An operator pushes this small lever to swing a rotary table's worm in or out of mesh. It is fixed to a 54 mm collar.

1. The collar offers an M5 thread, 13.5 mm deep, with a flat seat 7 mm across at 26 mm from the collar's axis.
2. The lever swings about 60°. When the table stands upright and the lever points straight at the machine's table, that table is 43.7 mm from the collar's axis. The lever must not touch it.
3. It has to stand far enough out of the collar for a finger, at least 12 mm.
4. Expect a push of 50 N at the tip, with oily hands and coolant about.
5. We make 1,500 a year.

Room decides the length. From a seat at 26 mm, a 16 mm lever reaches 42 mm, which leaves 1.7 mm to the machine's table when it points straight at it. It still stands 15 mm proud of the collar.

The body is a plain 6.5 mm pin, which fits the 7 mm seat. Its end is chamfered for the finger. The M5 end is 9 mm long and starts with a 2 mm relief, so the shoulder pulls down flat on the collar.

That relief is the weakest section, 3.9 mm across. If the shoulder gives no support, the pin is held only where the thread starts, 18 mm from the tip. A push of 50 N is then 0.9 N m, or about 157 MPa in bending. Tempered 42CrMo4 carries that easily. The lever is turned complete from bar and satin chromed against coolant.

The model, in CadQuery:

```python
"""Throw-out lever."""

import cadquery as cq

PITCH = {3: 0.5, 4: 0.7, 5: 0.8, 6: 1, 8: 1.25, 36: 1.5}  # ISO metric coarse; M36 is fine
LEVER_D = 6.5
LEVER_THREAD = 9
LEVER_L = 16


def stud(d, length):
    """Threaded end that stands on a shoulder at z = 0: relief, thread, chamfered tip."""
    root, relief = d / 2 - 0.7 * PITCH[d], max(2, 1.6 * PITCH[d])
    thread = (
        cq.Workplane("XY", origin=(0, 0, relief))
        .circle(d / 2)
        .extrude(length - relief)
        .faces(">Z")
        .edges()
        .chamfer(0.7 * PITCH[d])
    )
    return cq.Workplane("XY").circle(root).extrude(relief).union(thread)


result = (
    cq.Workplane("XY", origin=(0, 0, -LEVER_L))
    .circle(LEVER_D / 2)
    .extrude(LEVER_L)
    .faces("<Z")
    .edges()
    .chamfer(0.6)
    .union(stud(5, LEVER_THREAD))
)
```
